Background: a belt runs in a channel-shaped housing that is open at both ends. This part shuts one end against fingers and chips. Heights are from the housing's mounting face, widths from its centre line.

- Opening: 52 mm wide, from height 5 up to a lid whose outer face is at 37.5.
- Two M2.5 threads in the end face, at ±28.2, height 23, for pan head screws.
- The housing is 64.5 wide outside. Its lower corners are cut off at 45° by 3 mm, and the lid's upper corners are rounded by 2 mm.
- Nothing may stand past this outline or below the mounting face, where a machine part may lie close.
- The same part should fit both ends. 3,000 a year.

A flat plate is enough, with no folds. I cut it by laser from 1 mm 5052-H32 sheet, holes included.

It is 61.5 wide and 37 high, from 0.5 to 37.5. That overlaps the opening by 4.75 mm on each side and covers the end of the lid's top, so no gap shows there. It stays 1.5 mm inside the housing's sides and half a millimetre clear of the mounting face.

The lower corners are cut by 3.5 mm and the upper ones rounded by 1.5, which keeps them within the housing's and lid's own corners. The two 2.9 mm holes leave 1.1 mm to the edge, thin but enough for a cover that carries nothing.

The shape is symmetrical, so turned over it fits the other end.

The model, in FreeCAD:

```python
"""Housing cap."""

import FreeCAD as App
import Part
from FreeCAD import Vector

CLEAR = {2.5: 2.9, 3: 3.4, 4: 4.5}  # ISO 273 medium
SHEET = 1
HOUSING_DEPTH = 36.5
CAP_W, CAP_DEPTH, CAP_BEVEL, CAP_R, CAP_SCREW_AT, CAP_SCREW_Y = 61.5, 37, 3.5, 1.5, 23, 28.2
SIDES = (1, -1)
CAP_SCREWS = [(s * CAP_SCREW_Y, CAP_SCREW_AT) for s in SIDES]

near = HOUSING_DEPTH + SHEET - CAP_DEPTH
far = near + CAP_DEPTH
flat = Part.makePolygon([
    Vector(-CAP_W / 2 + CAP_BEVEL, near, 0),
    Vector(CAP_W / 2 - CAP_BEVEL, near, 0),
    Vector(CAP_W / 2, near + CAP_BEVEL, 0),
    Vector(CAP_W / 2, far, 0),
    Vector(-CAP_W / 2, far, 0),
    Vector(-CAP_W / 2, near + CAP_BEVEL, 0),
    Vector(-CAP_W / 2 + CAP_BEVEL, near, 0),
])
cap = Part.Face(flat).extrude(Vector(0, 0, SHEET))

# upright edges at the far corners
corners = [
    e for e in cap.Edges
    if abs(e.CenterOfMass.y - far) < 1e-4 and abs(e.CenterOfMass.z - SHEET / 2) < 1e-4
]
cap = cap.makeFillet(CAP_R, corners)

for x, y in CAP_SCREWS:
    cap = cap.cut(Part.makeCylinder(CLEAR[2.5] / 2, SHEET + 2, Vector(x, y, -1)))

result = cap
Part.show(result)
```
